A centrifuge rotor must snap onto its hub and come off again with a pull of at most 30 N; this part, carried in the rotor, does the holding at 7000 rpm and gets washed with it. Heights are from the rotor's lower mouth. There the rotor sits on a cone of the hub, 8.5 mm across and at 15° to the axis. The hub has a ridge 6.4 mm across at 5 mm, and below it a flank at 35° to the axis that narrows to 4.9 mm. The rotor's socket is 11.6 mm across outside, with two slots from 3.9 to 4.9 mm up that start 2.5 mm either side of the axis and are open outward. On two opposite sides, midway between the slots, a 1.3 mm rib stands out to 11.9 mm from the axis. The part must stay in the rotor when the hub is out, and must not unbalance it. 20,000 are needed a year.

Two spring legs that straddle the hub do this with one piece of wire. I take 0.8 mm stainless spring wire, which has 0.2 mm of room in the slots, and bend it to a hairpin.

On the hub the legs lie 5.6 mm apart inside, at 4.3 mm height. There they touch the 35° flank, not the bottom of the groove, so any spring force in them draws the rotor down. Legs that stand 5.6 mm apart when free have none: they only just touch, and the rotor sits loose on its cone. So I bend the bow 3.65° further on each side, and the free legs stand 4.4 mm apart inside where they pass the hub's axis. The hub then holds each leg 0.6 mm open, which at about 4 N/mm is 2.4 N a leg and draws the rotor down with some 2 to 3 N. The 6.4 mm ridge spreads each leg by only 0.4 mm more on the way on or off, and the same flank cams them out when the rotor is pulled. Each leg is then 1.0 mm open and presses with 4 N, which makes a pull of some 6 to 9 N and about 1000 MPa in the bow, half the strength of such wire. The force is to be measured.

The bow passes round the end of one rib, which stops the clip one way. Beyond the socket both legs kink inward by about 0.9 mm and stop it the other way. The tails run on for 7.2 mm to balance the weight of the bow. Their free ends stand only 0.7 mm apart, so they are spread to 5 mm to pass the rib and enter the slots, which strains the bow less than the ridge does.

The model, in FreeCAD:

```python
"""Rotor clip. A hairpin whose legs press on the flank under the hub's ridge and hold the rotor on the cone. It is drawn free, with its legs closer than the hub holds them. Kinks keep it in the rotor, and the tails balance the bow. The origin is on the rotor's axis, 4.3 mm above its lower mouth"""

import math

import FreeCAD as App
import Part
from FreeCAD import Vector

CLIP_WIRE = 0.8
CLIP_R = 3.2
CLIP_LEG = 9.5
CLIP_NIP = 3.65  # degrees by which each leg leans in; free, they stand 4.4 apart inside at the rotor's axis
CLIP_TAIL = 7.2
KINK_X = 4.4
KINK_R = 2
KINK_ANGLE = 40


def polar(center, radius, angle):
    a = math.radians(angle)
    return center + Vector(radius * math.cos(a), radius * math.sin(a), 0)


def arc(center, radius, start, end):
    return Part.Arc(
        polar(center, radius, start),
        polar(center, radius, (start + end) / 2),
        polar(center, radius, end),
    ).toShape()


bow_center = Vector(CLIP_LEG, 0, 0)
leg_start = polar(bow_center, CLIP_R, 90 + CLIP_NIP)
leg_end = polar(leg_start, CLIP_LEG + KINK_X, 180 + CLIP_NIP)
inward_center = polar(leg_end, KINK_R, 270 + CLIP_NIP)
back_center = polar(inward_center, 2 * KINK_R, 90 + CLIP_NIP + KINK_ANGLE)
tail_start = polar(back_center, KINK_R, 270 + CLIP_NIP)
tail_end = polar(tail_start, CLIP_TAIL, 180 + CLIP_NIP)

bow = arc(bow_center, CLIP_R, 0, 90 + CLIP_NIP)
leg = Part.LineSegment(leg_start, leg_end).toShape()
inward = arc(inward_center, KINK_R, 90 + CLIP_NIP, 90 + CLIP_NIP + KINK_ANGLE)
back = arc(back_center, KINK_R, 270 + CLIP_NIP + KINK_ANGLE, 270 + CLIP_NIP)
tail = Part.LineSegment(tail_start, tail_end).toShape()
path = Part.Wire([bow, leg, inward, back, tail])

profile = Part.Wire(
    Part.makeCircle(CLIP_WIRE / 2, Vector(CLIP_LEG + CLIP_R, 0, 0), Vector(0, 1, 0))
)
half = path.makePipeShell([profile], True, False)
clip = half.fuse(half.mirror(Vector(0, 0, 0), Vector(0, 1, 0)))

result = clip
Part.show(result)
```
